Two small wheels carry the front of a toy robot over tile and laminate, and each needs a tyre.

The wheel's rim is 14.8 mm across and 3.6 mm wide. Round its middle stands a bead, 15.6 mm across, 0.8 mm wide at the top and 1.4 mm at the foot. The axle runs 9 mm above the floor. The wheel turns in a window 4.5 mm wide, which the tyre must not rub.

One wheel is driven. When the toy meets a wall, its tyre has to push with 0.66 N without slipping, and both tyres are scrubbed sideways as the wheels swivel. They must stay on without glue. We need 120,000 a year.

Grip and staying on the rim both ask for a soft, stretchy ring, so I choose TPE. It can be injection moulded, and it is elastic enough to be stripped off the core that forms its inner groove.

The outside is 18 mm across, to suit the axle's height. The bore is 14.4 mm on a 14.8 mm rim, a stretch of just under 3%, which keeps the tyre tight enough to turn with the wheel. A groove 0.4 mm deep round the bore drops over the rim's bead, so sideways scrubbing can't walk the tyre off.

It is 3.4 mm wide, 0.1 mm inside the rim on each side, and has over 0.5 mm of air to each edge of the window. The outer corners are rounded by 0.6 mm so that they don't catch as the wheel swivels. The 1.8 mm section is the same on both sides, so it fits either way round. Whether it reaches 0.66 N depends on floor and dust, and must be tested.

The model, in build123d:

```python
"""Tyre."""

from build123d import *

WHEEL_R = 9
WHEEL_W = 3.6
TYRE_T = 1.6
TYRE_BEAD = 0.4
TYRE_STRETCH = 0.2

rim, half = WHEEL_R - TYRE_T - TYRE_STRETCH, WHEEL_W / 2 - 0.1
with BuildPart() as tyre:
    with BuildSketch(Plane.XZ) as profile:
        Polygon((WHEEL_R, 0), (WHEEL_R, half), (rim, half), (rim, 0.7), (rim + TYRE_BEAD, 0.4), (rim + TYRE_BEAD, 0), align=None)
        fillet(profile.vertices().sort_by_distance((WHEEL_R, half, 0))[0], 0.6)
        mirror(about=Plane.XZ)
    revolve(axis=Axis.Z)

result = tyre.part
```
